A 24 V motor turns a leg trainer's cranks through a 60-tooth bronze wheel, and this worm sits between them. The wheel is module 1.25, throated for a right-hand, single-start worm of 17 mm pitch diameter and 20° pressure angle, 46 mm from its own axis. Measure along the worm from the point where its axis passes nearest the wheel's axis. Bearings of 8 × 22 × 7 lie from 21 to 28 on both sides; their inner rings are 12.5 across. On the motor side a 12 mm shaft presents a slot 3.06 wide, from 31 to 37.5. The worm must go in through a 22 mm bore. It turns at 3,600 rpm with 0.12 N m, at times 0.6 N m, and takes 373 N of thrust either way, or 1.13 kN at rest when someone leans on a pedal. It runs in grease, and 3,000 are needed a year.

Sliding wear sets the material. At 3,600 rpm the thread rubs on the wheel at π × 17 mm × 60 per second = 3.2 m/s, so a hard, smooth flank has to run on the bronze. The worm is turned from 16MnCr5, case-hardened and ground.

The wheel fixes the thread: 3.93 mm lead, 19.5 over the tips. That passes the 22 mm bore. The thread ends run out in 45° cones to 12 mm necks, and these stop at 21 as shoulders for the bearings. Twelve is just under the inner ring's 12.5, so thrust goes into the inner ring alone.

The journals are 8.009 mm, a light press fit. Beyond the motor-side bearing the shaft becomes a tang 3 thick and 8 wide, from 30.5 to 37. It has 0.06 mm of play in the slot and 0.5 at its end, so the motor never pushes on the worm. At 0.6 N m the tang sees roughly 32 MPa of shear.

The model, in build123d:

```python
"""Worm. Single start, right-handed; the tang points to -z, and a groove's middle crosses +x at z = 0."""

import math
from build123d import *

MODULE = 1.25
WORM_PITCH_D = 17
PRESSURE_ANGLE = 20
WORM_LEAD = math.pi * MODULE
WORM_D, WORM_ROOT_D = WORM_PITCH_D + 2 * MODULE, WORM_PITCH_D - 2.5 * MODULE
WORM_HALF = 14
WORM_NECK_D = 12
WORM_SHOULDER = 21
WORM_END = 28
TANG_ROOT = 30.5
TANG_END = 37
TANG_T = 3
WORM_BEARING = (8, 22, 7, 12.5)
WORM_GRIP = 0.009
HIGH = (Align.CENTER, Align.CENTER, Align.MAX)


def tan(degrees):
    return math.tan(math.radians(degrees))


def turned(points, axis=Axis.Z):
    """A round solid from its half section: (radius, place along the axis)."""
    with BuildPart() as part:
        with BuildSketch(Plane.XZ if axis == Axis.Z else Plane.XY):
            Polygon(*[p[::-1] if axis == Axis.X else p for p in points], align=None)
        revolve(axis=axis)
    return part.part


WORM_GAP_ROOT = WORM_LEAD / 2 - 2.5 * MODULE * tan(PRESSURE_ANGLE)

journal, neck, top = (WORM_BEARING[0] + WORM_GRIP) / 2, WORM_NECK_D / 2, WORM_D / 2
cone_l = top - neck
turns = math.ceil(WORM_HALF / WORM_LEAD) + 1
with BuildPart(mode=Mode.PRIVATE) as groove:
    with BuildLine():
        path = Helix(WORM_LEAD, WORM_LEAD, WORM_PITCH_D / 2)
    with BuildSketch(Plane.XZ):
        mouth = WORM_GAP_ROOT / 2 + (top + 0.2 - WORM_ROOT_D / 2) * tan(PRESSURE_ANGLE)
        Polygon((WORM_ROOT_D / 2, -WORM_GAP_ROOT / 2), (top + 0.2, -mouth), (top + 0.2, mouth), (WORM_ROOT_D / 2, WORM_GAP_ROOT / 2), align=None)
    sweep(path=path, is_frenet=True)
with BuildPart() as worm:
    add(turned([(0, -TANG_END), (journal - 0.5, -TANG_END), (journal, 0.5 - TANG_END), (journal, -WORM_SHOULDER), (neck, -WORM_SHOULDER), (neck, -WORM_HALF - 1),
                (top, cone_l - WORM_HALF - 1), (top, WORM_HALF + 1 - cone_l), (neck, WORM_HALF + 1), (neck, WORM_SHOULDER), (journal, WORM_SHOULDER),
                (journal, WORM_END - 0.5), (journal - 0.5, WORM_END), (0, WORM_END)]))
    for k in range(-turns, turns):
        with Locations((0, 0, k * WORM_LEAD)):
            add(groove.part, mode=Mode.SUBTRACT)
    with Locations(*[(0, side * (TANG_T / 2 + journal), -TANG_ROOT) for side in (-1, 1)]):
        Box(WORM_D, 2 * journal, TANG_END, align=HIGH, mode=Mode.SUBTRACT)

result = worm.part
```
